Under each M4 terminal screw this part presses a copper wire of 1.5 to 4 mm² onto a brass bar 10 mm wide and 4 thick, with up to 1500 N. It shares the screw's neck, 3.2 mm in diameter and 1.6 long between head and thread, with a 0.5 mm spring washer, and must rise 4.9 mm with the screw and never come off. Measured from the screw's axis, walls stand 6.3 mm to each side, the next screw is 11 mm behind, and the wire comes from a slot 13 mm in front, 3.75 to 9.25 mm above the bar; 200,000 a year are needed.

The quantity justifies a progressive die, and 0.8 mm DC01 steel folds easily and is zinc plated. With the washer pressed flat it takes 1.3 mm of the 1.6 mm neck.

Two ears, 10.5 mm apart and 3.5 deep, straddle the bar and stop the plate turning when it is down. Between ear and screw thread they leave 5.25 - 2 = 3.25 mm for the wire. Raised, the ears are clear of the bar; at 12.1 mm overall the plate then turns only until it meets the walls 12.6 mm apart.

The front edge turns up at 45° as a lip 9.4 mm wide, which leads a wire from the higher slot down under the plate. The hole starts at 4.2 mm to pass the thread. Two lugs are then staked in to 3.4 mm, which runs free on the neck but cannot pass the thread.

The part in build123d (millimetres):

```python
"""Pressure plate. Its ears straddle the terminal, whose top is at z = 0; its lip faces the wire entry, toward +Y."""

from build123d import *

PLATE_T, PLATE_L, PLATE_SPAN, PLATE_R, EAR_H = 0.8, 7.5, 10.5, 0.4, 3.5
PLATE_HOLE, PLATE_LUGS = 4.2, 3.4  # staked shut to this width round the screw's neck, so that the plate rises with the screw
LIP_Y, LIP_W, LIP_L, LIP_ANGLE = 4.7, 9.4, 2, 45  # raised, this lip faces the wire entry and leads the wire down
LOW = (Align.CENTER, Align.MIN)
lugs = PLATE_LUGS

with BuildPart() as plate:
    with BuildSketch(Plane.XZ):
        with Locations((0, -EAR_H)):
            RectangleRounded(PLATE_SPAN + 2 * PLATE_T, 2 * (EAR_H + PLATE_T), PLATE_R + PLATE_T)
            RectangleRounded(PLATE_SPAN, 2 * EAR_H, PLATE_R, mode=Mode.SUBTRACT)
            Rectangle(2 * PLATE_SPAN, 2 * EAR_H, align=LOW, mode=Mode.INTERSECT)
    extrude(amount=PLATE_L / 2, both=True)
    with BuildSketch(Plane.YZ):
        with BuildLine():
            run = Line((0, PLATE_T / 2), (LIP_Y, PLATE_T / 2))
            bend = JernArc(run @ 1, run % 1, PLATE_R + PLATE_T / 2, LIP_ANGLE)
            PolarLine(bend @ 1, LIP_L, LIP_ANGLE)
        trace(line_width=PLATE_T)
    extrude(amount=LIP_W / 2, both=True)
    with BuildSketch():
        Circle(PLATE_HOLE / 2)
        Rectangle(PLATE_SPAN, lugs, mode=Mode.INTERSECT)
    extrude(amount=PLATE_T, mode=Mode.SUBTRACT)

result = plate.part
```
